- Front half of an egg-shaped kitchen timer, 70 mm high and 56 mm across at 30 mm up. It holds display and main board, and guides three keys.
- Datum: egg's axis, 36 mm up. z leaves the display, rising 15°; y runs up it.
- Lens and LCD, stuck in from behind: 31 × 24 mm, centre y -1.5, lens front z 18.7. Digits: y -7.6 to 2.4.
- LCD support behind them; its arms and ramps reach y 24, within x ±12.7.
- Two mirrored wedge keys slide along z: x 0.9 to 15.1, y -26.5 to -18.1, flanges stopped at z 13.
- Crown key, 18 × 11.9 mm: slides 30° upwards from z, stopped at y 20.6, z 17.7.
- Main board: face z 8.5, 2 mm screws at (±18, 7), (±17, -15.5). Keys push it with 10 N.
- Rear shell: seam through z -0.5, tilted 6°; lip 2 mm high, 1.1 mm under the skin; base disc 26 mm. Screws at (±16.5, 13.5, 6.7), (±14, -25.5, 4).
- 100,000 a year.

Nearly everything here faces along z, so I mould the shell in ABS and draw it that way, without slides. The crown key's opening leans 30°, but one mould half can form its upper side and the other its lower side.

The skin is 1.5 mm. A bevelled recess leads to a bezel of 0.8 mm, with a window of 27.4 × 18.6 mm. That leaves at least 1.5 mm of the 31 × 24 mm lens all round for its adhesive. Walls behind the bezel form a pocket with 0.2 mm of play round the glass, open at the top for the support's arms.

Collars run back from the skin to the planes where the key flanges stop, so they guide the keys and hold them in. The openings leave 0.2 mm round each key, and a 1.4 mm bridge between the wedges.

Eight posts of 4.2 mm are cored at 1.6 mm for the screws. The edge is rebated to 1 mm, which clears the lip by 0.1 mm, and the bottom laps 1.5 mm over the base disc. An oval groove round the face is decoration.

CAD program (FreeCAD, mm):

```python
"""Front shell."""

import FreeCAD as App
import Part
from FreeCAD import Vector
from math import cos, radians, sin, sqrt, tan

HEIGHT, BELLY, HEEL, BASE_BLEND = 70, 30, 34, 5
RADIUS = 28  # the same from front to back
LEAN, FACE_HEIGHT = 15, 36
FACE = App.Placement(Vector(0, 0, FACE_HEIGHT), App.Rotation(Vector(1, 0, 0), 90 - LEAN))
FLOOR = FACE.inverse()
SIDES = (-1, 1)
THROUGH, WIDE = 30, 100  # a depth and a width that pass the egg's skin
WALL, THIN, RIB = 1.5, 1.2, 1
DRAFT = 1
BORE_DRAFT = 0.6
FIT, PLAY, ROOM, CORNER = 0.1, 0.2, 0.3, 0.5
SEAM = App.Placement(Vector(0, 0, -0.5), App.Rotation(Vector(1, 0, 0), 6))  # the shells part close to the egg's widest line
LIP, BASE_R = 2, 13  # stepped lip; the base belongs to the rear shell
LAP, LAP_R = 1.5, 35.6  # the front shell laps over the base; the lap's back is an arc along the draw
WINDOW, WINDOW_Y = (27.4, 18.6, 2), -0.3  # width, height, corner
RECESS_Z, RECESS_H, BEZEL = 19.5, 9, 0.8
BEVELS = [(14.6, 22), (10.3, 35), (9.8, 82)]  # sides, sill and brow: foot from the middle, slope from the floor
FLOOR_BLEND, BROW_BLEND, RIM_BLEND = 3, 0.8, 1.6
OVAL_X, OVAL_Y, OVAL_SWEEP, GROOVE = 21.1, 27.2, 272, 1.2
DIP_X, DIP_Y, DIP_R, DIP_DEPTH = 16, -19.3, 2, 0.1
WEDGE_ARCS = [(-26.7, 21), (-17.9, 90)]  # apex and radius of the lower and the upper edge
WEDGE_CORNER = 0.7
BRIDGE = 1.4
WEDGE_Z = 13
START_ARCS = [(-6.5, 9.2), (5.8, 23)]
START_CORNER = 2.2
START_LEAN = 45
START = (App.Placement(Vector(0, 0, 0), App.Rotation(Vector(1, 0, 0), LEAN - START_LEAN))
         * App.Placement(Vector(0, 9, 25.6), App.Rotation()))
COLLAR_H = 11
KEY_H = 14
KEY_RISE = 4.5
BOARD_Z = WEDGE_Z - KEY_RISE
BOARD_T = 1.6
TOP_W = 22
LCD_W = 31
LCD_H = 24
LCD_Y = -1.5
POCKET_Z = 10.5
BAR = 2
CLIP_T = 1.4
CLIP_X = TOP_W / 2 + ROOM + CLIP_T / 2
SCREW_D = 2
PILOT = 1.6
POST_D = 4.2
LEAD_IN = 0.6  # below it, 2.1 to 2.3 diameters of full thread engage
BOARD_POSTS = [Vector(side * x, y, BOARD_Z) for x, y in ((18, 7), (17, -15.5)) for side in SIDES]
CASE_POSTS = [Vector(side * x, y, z) for x, y, z in ((16.5, 13.5, BOARD_Z - BOARD_T - PLAY), (14, -25.5, 4)) for side in SIDES]


def placed(shape, place):
    shape.Placement = place * shape.Placement
    return shape


def bow(centre, radius, start, end):
    """An arc round the centre, from one direction to another."""
    middle = (start + end).normalize()
    return Part.Arc(centre + start * radius, centre + middle * radius, centre + end * radius).toShape()


def rectangle(width, height, corner=0):
    x, y = width / 2 - corner, height / 2 - corner
    corners = [Vector(x, y, 0), Vector(-x, y, 0), Vector(-x, -y, 0), Vector(x, -y, 0)]
    if not corner:
        return Part.makePolygon(corners + corners[:1])
    normals = [Vector(1, 0, 0), Vector(0, 1, 0), Vector(-1, 0, 0), Vector(0, -1, 0)]
    edges = []
    for k in range(4):
        following = (k + 1) % 4
        out = normals[following]
        edges.append(bow(corners[k], corner, normals[k], out))
        edges.append(Part.makeLine(corners[k] + out * corner, corners[following] + out * corner))
    return Part.Wire(edges)


def egg(inset=0):
    """The solid egg, or what lies so far under its skin."""
    points = [
        Vector(0, (RADIUS - inset) * sin(radians(a)),
               BELLY + ((HEIGHT - BELLY if abs(a) < 90 else HEEL) - inset) * cos(radians(a)))
        for a in range(-180, 181, 15)]
    knots = [0.0]
    for start, end in zip(points, points[1:]):
        knots.append(knots[-1] + (end - start).Length)
    curve = Part.BSplineCurve()
    curve.interpolate(Points=points, Parameters=knots)
    outline = curve.toShape()

    # the blend's arc touches the base and the curve between belly and heel
    blend = BASE_BLEND - inset
    above, below = knots[18], knots[24]
    for _ in range(50):
        foot = (above + below) / 2
        touch = outline.valueAt(foot)
        along = outline.tangentAt(foot)
        centre = touch + Vector(0, along.z, -along.y) * blend
        if centre.z > inset + blend:
            above = foot
        else:
            below = foot
    base = Vector(0, centre.y, inset)
    middle = centre + ((touch - centre) + (base - centre)).normalize() * blend

    top, bottom = points[12], Vector(0, 0, inset)
    profile = Part.Wire([
        curve.toShape(knots[12], foot),
        Part.Arc(touch, middle, base).toShape(),
        Part.makeLine(base, bottom),
        Part.makeLine(bottom, top),
    ])
    body = Part.Face(profile).revolve(Vector(0, 0, 0), Vector(0, 0, 1), 360)
    return placed(body, FLOOR)


EGG = egg()


def on_skin(x, y, lift=0):
    line = Part.makeLine(Vector(x, y, 0), Vector(x, y, WIDE))
    point = max((v.Point for v in line.common(EGG).Vertexes), key=lambda p: p.z)
    skin = max(EGG.Faces, key=lambda face: face.Area)
    u, v = skin.Surface.parameter(point)
    normal = skin.normalAt(u, v)
    if normal.z < 0:  # outwards is upwards on the front
        normal = normal * -1
    return point + normal * lift


def behind_seam(rise=0):
    block = Part.makeBox(2 * WIDE, 2 * WIDE, WIDE, Vector(-WIDE, -WIDE, rise - WIDE))
    return placed(block, SEAM)


def rear_side(play=0):
    """All that lies behind the seam, and the base."""
    base = placed(Part.makeCylinder(BASE_R + play, WIDE, Vector(0, 0, WALL - WIDE)), FLOOR)
    return behind_seam().fuse(base)


def recess(grow=0, sink=0):
    # the hollow round the window: four bevels, blended into the floor and into each other
    ends = []
    for rise in (0, RECESS_H):
        side, sill, brow = (foot + grow + rise / tan(radians(slope)) for foot, slope in BEVELS)
        place = Vector(0, (brow - sill) / 2, RECESS_Z - sink + rise)
        ends.append(rectangle(2 * side, sill + brow).translated(place))
    body = Part.makeLoft(ends, True, True)
    # first all edges below the top but the brow's, then the brow's
    below_top = RECESS_Z - sink + RECESS_H - 1
    edges = [edge for edge in body.Edges
             if edge.CenterOfMass.z < below_top and edge.CenterOfMass.y < 5]
    body = body.makeFillet(FLOOR_BLEND + sink, edges)
    brow_face = max(body.Faces, key=lambda face: face.CenterOfMass.y)
    edges = [edge for edge in brow_face.Edges if edge.CenterOfMass.z < below_top]
    return body.makeFillet(BROW_BLEND + sink, edges)


def flared(width, height, depth, corner=0):
    """A block that widens with the draft over its depth."""
    ends = []
    for z, grow in ((0, 0), (depth, abs(depth) * tan(radians(DRAFT)))):
        end = rectangle(width + 2 * grow, height + 2 * grow, corner + grow if corner else 0)
        ends.append(end.translated(Vector(0, 0, z)))
    return Part.makeLoft(ends, True)


def pin(foot, radius, draft):
    """A long round pin that narrows with the draft."""
    return Part.makeCone(radius, radius - THROUGH * tan(radians(draft)), THROUGH, foot)


def almond(arcs, corner, grow, left=-RADIUS):
    """The room between a lower and an upper arc, to the right of `left`, with round corners."""
    (low, low_r), (high, high_r) = arcs
    low_centre, high_centre = Vector(0, low + low_r, 0), Vector(0, high - high_r, 0)

    # centres of the round corners
    low_reach, high_reach = low_r - corner, high_r - corner
    gap = low_centre.y - high_centre.y
    drop = (low_reach ** 2 - high_reach ** 2 + gap ** 2) / (2 * gap)
    tip = Vector(sqrt(low_reach ** 2 - drop ** 2), low_centre.y - drop, 0)
    x = max(left + corner, -tip.x)
    bottom = Vector(x, low_centre.y - sqrt(low_reach ** 2 - x ** 2), 0)
    top = Vector(x, high_centre.y + sqrt(high_reach ** 2 - x ** 2), 0)

    # directions in which the arcs meet the corners
    low_start = (bottom - low_centre).normalize()
    low_end = (tip - low_centre).normalize()
    high_start = (tip - high_centre).normalize()
    high_end = (top - high_centre).normalize()

    bend = corner + grow
    edges = [
        bow(low_centre, low_r + grow, low_start, low_end),
        bow(tip, bend, low_end, high_start),
        bow(high_centre, high_r + grow, high_start, high_end),
    ]
    if x > -tip.x:  # cut off straight on the left
        out = Vector(-1, 0, 0)
        edges += [
            bow(top, bend, high_end, out),
            Part.makeLine(top + out * bend, bottom + out * bend),
            bow(bottom, bend, out, low_start),
        ]
    else:
        edges.append(bow(top, bend, high_end, low_start))
    return Part.Wire(edges)


def wedge_outline(grow=0, left=BRIDGE / 2):
    return almond(WEDGE_ARCS, WEDGE_CORNER, grow, left)


def start_outline(grow=0):
    return almond(START_ARCS, START_CORNER, grow)


def key_opening(outline, rise=KEY_H):
    """A key's opening, which narrows upwards, or downwards if the rise is negative."""
    end = outline(-abs(rise) * tan(radians(BORE_DRAFT))).translated(Vector(0, 0, rise))
    ends = [outline(), end] if rise > 0 else [end, outline()]
    return Part.makeLoft(ends, True)


def front_fittings():
    # roots of ribs and posts are left sharp in both shells
    # lap that lies on the base and shuts its joint
    lap = Part.makeCylinder(RADIUS, BASE_BLEND).cut(Part.makeCylinder(BASE_R - LAP, BASE_BLEND))
    fittings = placed(lap, FLOOR)
    fittings = fittings.cut(pin(Vector(0, 0, -LIP), LAP_R, DRAFT))
    fittings = fittings.fuse(recess(THIN, BEZEL))
    # walls of the LCD pocket
    walls = flared(LCD_W + 2 * (PLAY + THIN), LCD_H + 2 * (PLAY + THIN), THROUGH, THIN)
    fittings = fittings.fuse(walls.translated(Vector(0, LCD_Y, POCKET_Z)))
    # Collars guide the keys; the leaning one is filled out along the draw
    ends = [(Vector(0, 0, z), wall) for z, wall in ((0, RIB), (COLLAR_H, THIN))]
    wedge_collar = Part.makeLoft([wedge_outline(wall, -RADIUS).translated(rise) for rise, wall in ends], True)
    wedge_collar = wedge_collar.translated(Vector(0, 0, WEDGE_Z))
    start_collar = placed(Part.Face(start_outline(RIB - FIT)).extrude(Vector(0, 0, COLLAR_H)), START)
    start_filling = Part.makeLoft([placed(start_outline(wall), START).translated(rise) for rise, wall in ends], True)
    fittings = fittings.fuse(wedge_collar).fuse(start_collar).fuse(start_filling)
    for post in BOARD_POSTS + CASE_POSTS:  # screw posts, cored down to the wall
        fittings = fittings.fuse(pin(post, POST_D / 2, -DRAFT))
    for post in BOARD_POSTS + CASE_POSTS:
        fittings = fittings.cut(pin(post, PILOT / 2, BORE_DRAFT))
    return fittings


shell = EGG.cut(recess())
skin = max(shell.Faces, key=lambda face: face.Area)
shell = shell.makeFillet(RIM_BLEND, [edge for edge in skin.Edges if edge.CenterOfMass.z > RECESS_Z])

# groove round the face, with crisp lips
angles = [radians(OVAL_SWEEP * k / 16) for k in range(8, -9, -1)]
curve = Part.BSplineCurve()
curve.interpolate([on_skin(OVAL_X * sin(a), OVAL_Y * cos(a)) for a in angles])
oval = curve.toShape()
inner = oval.valueAt(oval.FirstParameter)
along = oval.tangentAt(oval.FirstParameter)
up = (Vector(0, 0, 1) - along * along.z).normalize()
outer = inner + up * (2 * GROOVE)
across = along.cross(up) * (GROOVE / 2)
slot = Part.Wire([
    Part.Arc(inner + across, inner - up * (GROOVE / 2), inner - across).toShape(),
    Part.makeLine(inner - across, outer - across),
    Part.Arc(outer - across, outer + up * (GROOVE / 2), outer + across).toShape(),
    Part.makeLine(outer + across, inner + across),
])
shell = shell.cut(Part.Wire([oval]).makePipeShell([slot], True))

# shallow dip along the top of the wedge keys
left, right = (on_skin(side * DIP_X, DIP_Y, DIP_R + FIT) for side in SIDES)
dip = Part.Arc(left, on_skin(0, WEDGE_ARCS[1][0], DIP_R - DIP_DEPTH), right).toShape()
circle = Part.makeCircle(DIP_R, left, dip.tangentAt(dip.FirstParameter))
shell = shell.cut(Part.Wire([dip]).makePipeShell([Part.Wire([circle])], True))

shell = shell.cut(rear_side(FIT)).cut(egg(WALL).cut(front_fittings()))

# rebate for the lip
shell = shell.cut(egg(RIB).common(behind_seam(LIP + PLAY)))

# pocket for lens and LCD, open for the support's arms
arms = flared(2 * (CLIP_X + CORNER) + CLIP_T, 2 * BAR, BOARD_Z - RECESS_Z).translated(Vector(0, LCD_H / 2, 0))
pocket = flared(LCD_W + 2 * PLAY, LCD_H + 2 * PLAY, BOARD_Z - RECESS_Z).fuse(arms)
shell = shell.cut(pocket.translated(Vector(0, LCD_Y, RECESS_Z - BEZEL)))

width, height, corner = WINDOW
window = Part.makeBox(width, height, 2 * BEZEL, Vector(-width / 2, WINDOW_Y - height / 2, RECESS_Z - BEZEL))
window = window.makeFillet(corner, [edge for edge in window.Edges if edge.BoundBox.ZLength > BEZEL])
shell = shell.cut(window)

# the left wedge key's opening is made upside down and turned over
right_opening = key_opening(wedge_outline)
left_opening = key_opening(wedge_outline, -KEY_H).rotated(Vector(0, 0, 0), Vector(0, 1, 0), 180)
for opening in (right_opening, left_opening):
    shell = shell.cut(opening.translated(Vector(0, 0, WEDGE_Z)))
shell = shell.cut(placed(key_opening(start_outline), START))

for post in BOARD_POSTS + CASE_POSTS:  # lead-ins for the screws
    shell = shell.cut(Part.makeCylinder((SCREW_D + PLAY) / 2, LEAD_IN, post))

result = shell.removeSplitter()
Part.show(result)
```
